The removable chute of a chip conveyor is screwed between two upright seats, one on each side of the casing. Design the seat; the same piece should serve left and right.

Datum: casing centre line, underside and discharge end.
- The chute is 445 mm wide outside, from 1,412 to 2,088 mm, and weighs under 6 kg. It wants 2 mm of play on every side.
- Its three M4 screws a side are at height 159, at 1,450, 1,750 and 2,050 mm, put in from inside the chute.
- The casing's side is a 3 mm folded channel, outer face 225.5 from the centre, top at 127, outer corner radius 6.
- From 2,045 mm on there is no fold: the side is a flat plate with its top at 127, curving down after 2,070 mm.
- Behind the seat, the tank bay's wall is 240 from the centre line.
- Splashed by coolant.

There is no room for nuts that a fitter could reach behind the seat, so it carries its own threads. That sets the thickness: 4 mm S235, one diameter of thread for M4. The strip is a flat laser blank, 680 mm long, drilled and tapped, then welded on edge.

Its inner face stands 224.5 from the centre, which gives the chute its 2 mm. At that distance the casing's corner has already curved down, so the lower edge drops 2.7 mm below the top of the casing to stand on it. Over the last 45 mm the fold is gone and the plate starts at full height, so the edge steps up by the same 2.7. From 2,070 mm the plate curves away beneath it, by 3 mm at the strip's end, and the weld has to fill that gap.

The strip rises 42 mm above the casing, with the three holes 32 up. That leaves 8 mm of steel over each thread. The step is at one end only, but the piece is flat and has no hand, so it serves both sides as it stands.

CAD program (OpenSCAD, mm):

```openscad
// Chute strip. Stands on the bend of the casing's side, and is stepped over its flat tail. Origin: halfway along, at the height of the casing's top, in the middle of the thickness.

$fn = 96;

WIDTH = 451;
FRAME_H = 127;
WALL = 3;
STOUT = 4;
SIDE_X = WIDTH / 2;
DECK_Y = 2045;  // the casing's fold ends here, and its side runs on as a flat plate
CHUTE_Y0 = 1410;
CHUTE_Y1 = 2090;
CHUTE_X = 445 / 2;
CHUTE_PLAY = 2;  // its seat is larger by that play on all four sides
STRIP_L = CHUTE_Y1 - CHUTE_Y0;
STRIP_X = CHUTE_X + CHUTE_PLAY;
STRIP_H = 42;
CHUTE_SCREW_Z = 159;
CHUTE_SCREW_PITCH = 300;
STRIP_DROP = 2 * WALL - sqrt(pow(2 * WALL, 2) - pow(STRIP_X - SIDE_X + 2 * WALL, 2));  // down to the side frame's bend
eps = 0.01;

// A rectangle from u[0] to u[1] and from v[0] to v[1].
module window(u, v) {
    translate([u[0], v[0]])
        square([u[1] - u[0], v[1] - v[0]]);
}

// Stands a profile of (y, z) up across x.
module across() {
    rotate([90, 0, 90])
        children();
}

end = STRIP_L / 2;

across()
    linear_extrude(height = STOUT, center = true)  // one thread diameter thick
        difference() {
            window([-end, end], [-STRIP_DROP, STRIP_H]);
            window([end + DECK_Y - CHUTE_Y1, end + eps], [-STRIP_DROP - eps, 0]);
            for (i = [-1:1])
                translate([i * CHUTE_SCREW_PITCH, CHUTE_SCREW_Z - FRAME_H])
                    circle(r = 4 / 2);  // M4
        }
```
